- Floating inner face of a vacuum oven's door. Springs lay it on a gasket; the atmosphere then presses it onto the chamber's flange.
- Datum: middle of the flange's face; distances run toward the door.
- Flange 900 x 380 mm, mouth 800 x 300. The gasket's contact stays within 846 x 346; on it the plate rests 1.5 off the flange.
- At x ±437, z ±135: 16 mm springs in cups whose mouths are at 21.5, and 8 mm shoulder screws with heads 13 x 5.5, undersides at 10. They centre the plate, which floats at least 2 mm each way and comes off from the chamber's side.
- View 320 x 114 mm, R28. A glass frame on the door side has M5 screws reaching 9 mm in, at (0, ±83), (±130, ±83), (±186, 0).
- 0.101 MPa; about 150 °C, the door's carrier far cooler. No copper, zinc or paint.
- 450 a year.

The atmosphere presses with 0.101 x 836 x 336 = 28 kN, and the window takes 320 mm out of the section that carries it. At 17 mm thick the mean stress there is 0.101 x 800 x 300² / 8 / (480 x 17² / 6) = 39 MPa. The window's corners see more and heat weakens 6061-T6, so the reserve needs testing.

Bare aluminium is allowed in the chamber. The plate weighs 14 kg; steel of this thickness would weigh 41 kg. It is milled from plate, the sealing face last.

Four stepped slots outside the gasket take the shoulder screws. Pushed 3 mm back to the cups, the plate's face is level with their heads, so these never reach the flange. The slots point at the middle: 0.4 mm of play on either side centres the plate, and 2.2 mm at either end admits growth of 457 x 23e-6 x 125 = 1.3 mm.

The M5 holes are blind and leave 2.3 mm of metal, because a through hole would leak.

CAD program (build123d, mm):

```python
"""Pressure plate. y = 0 is the air side, which rests 18.5 from the flange's face; y runs toward the chamber. The window's screw holes are blind. Four stepped slots outside the gasket take the shoulder screws from the
chamber's side, so that the plate comes off the hung door and lays the springs and its glass frame open."""

import math
from build123d import *

COARSE = {3: 0.5, 4: 0.7, 5: 0.8, 6: 1, 8: 1.25, 16: 2}  # ISO 261 pitches
DRILL_POINT = math.tan(math.radians(31)) / 2  # height of a drill's cone for each mm of its diameter
FLANGE_W = 900
FLANGE_H = 380
FLANGE_R = 10
WINDOW_W = 320
WINDOW_H = 114
WINDOW_R = 28
PLATE_THREAD = 11
WINDOW_SCREWS = [(x, z) for x in (-130, 0, 130) for z in (-83, 83)] + [(-186, 0), (186, 0)]
BEAM_Z = 135
PLATE_T = 17
SPRING_X = 437
SPRINGS = [(x, z) for x in (-SPRING_X, SPRING_X) for z in (-BEAM_Z, BEAM_Z)]
GUIDE_SLOT = (12.5, 8.8)
GUIDE_SINK = (18, 14.5)
GUIDE_LAND = 4.5
X, Y, Z = Vector(1, 0, 0), Vector(0, 1, 0), Vector(0, 0, 1)
CUT = Mode.SUBTRACT
ORIGIN = [(0, 0)]


def rounded(w, h, r=0, places=ORIGIN):
    with BuildSketch() as shape:
        with Locations(*places):
            RectangleRounded(w, h, r) if r > 0 else Rectangle(w, h)
    return shape.sketch


def discs(d, places=ORIGIN):
    with BuildSketch() as shape:
        with Locations(*places):
            Circle(d / 2)
    return shape.sketch


def slots(length, width, places, turn=0):
    with BuildSketch() as shape:
        with Locations(*places):
            SlotOverall(length, width, rotation=turn)
    return shape.sketch


def outline(points):
    """A polygon of (u, v), or (u, v, radius) where the corner is round."""
    area = sum(a[0] * b[1] - a[1] * b[0] for a, b in zip(points, [*points[1:], points[0]]))
    with BuildSketch() as shape:
        Polygon(*[p[:2] for p in (points if area > 0 else points[::-1])], align=None)
        for u, v, radius in (p for p in points if len(p) == 3):
            fillet(shape.vertices().sort_by_distance((u, v, 0))[0], radius)
    return shape.sketch


def across(axis, level):
    """The sketch plane across an axis: (y, z) across x, (x, z) across y, (x, y) across z."""
    return {"x": Plane.YZ.offset(level), "y": Plane.XZ.offset(-level), "z": Plane.XY.offset(level)}[axis]


def prism(sketch, axis, span, mode=Mode.ADD):
    extrude(across(axis, min(span)) * sketch, max(span) - min(span), dir={"x": X, "y": Y, "z": Z}[axis], mode=mode)


def drill(d, axis, span, places=ORIGIN):
    prism(discs(d, places), axis, span, CUT)


def turned(profile, mode=Mode.ADD):
    """Revolves a profile of (radius, z) about z."""
    revolve(Plane.XZ * outline(profile), Axis.Z, mode=mode)


def tap_drill(d):
    return round(d - COARSE[d] + 0.01, 1)


def drill_form(d, depth):
    """What a drill takes from z = 0 downward, with its cone."""
    with BuildPart() as part:
        turned([(0, 0), (d / 2, 0), (d / 2, -depth), (0, -depth - DRILL_POINT * d)])
    return part.part


def blind(form, *places):
    for place in places:
        add(place * form, mode=CUT)


def aim(at, way, x_dir=None):
    """A place whose own z points along way."""
    return Location(Plane(origin=at, z_dir=way, x_dir=x_dir or (Y if abs(way.X) > 0.5 else X)))


def flange_rim(grow):
    return rounded(FLANGE_W + 2 * grow, FLANGE_H + 2 * grow, FLANGE_R + grow)


def window(grow):
    return rounded(WINDOW_W + 2 * grow, WINDOW_H + 2 * grow, WINDOW_R + grow)


def guide_slots(size):
    """They point at the plate's middle: they centre it, and let it grow as it heats."""
    return [slots(*size, [(x, z)], math.degrees(math.atan2(z, x))) for x, z in SPRINGS]


with BuildPart() as part:
    prism(flange_rim(0) - window(0), "y", (0, PLATE_T))
    for size, start in ((GUIDE_SLOT, 0), (GUIDE_SINK, GUIDE_LAND)):
        for slot in guide_slots(size):
            prism(slot, "y", (start, PLATE_T), CUT)
    drill(5, "y", (0, PLATE_THREAD), WINDOW_SCREWS)
    blind(drill_form(tap_drill(5), PLATE_THREAD + 3 * COARSE[5]), *[aim((x, 0, z), -Y) for x, z in WINDOW_SCREWS])

result = part.part
```
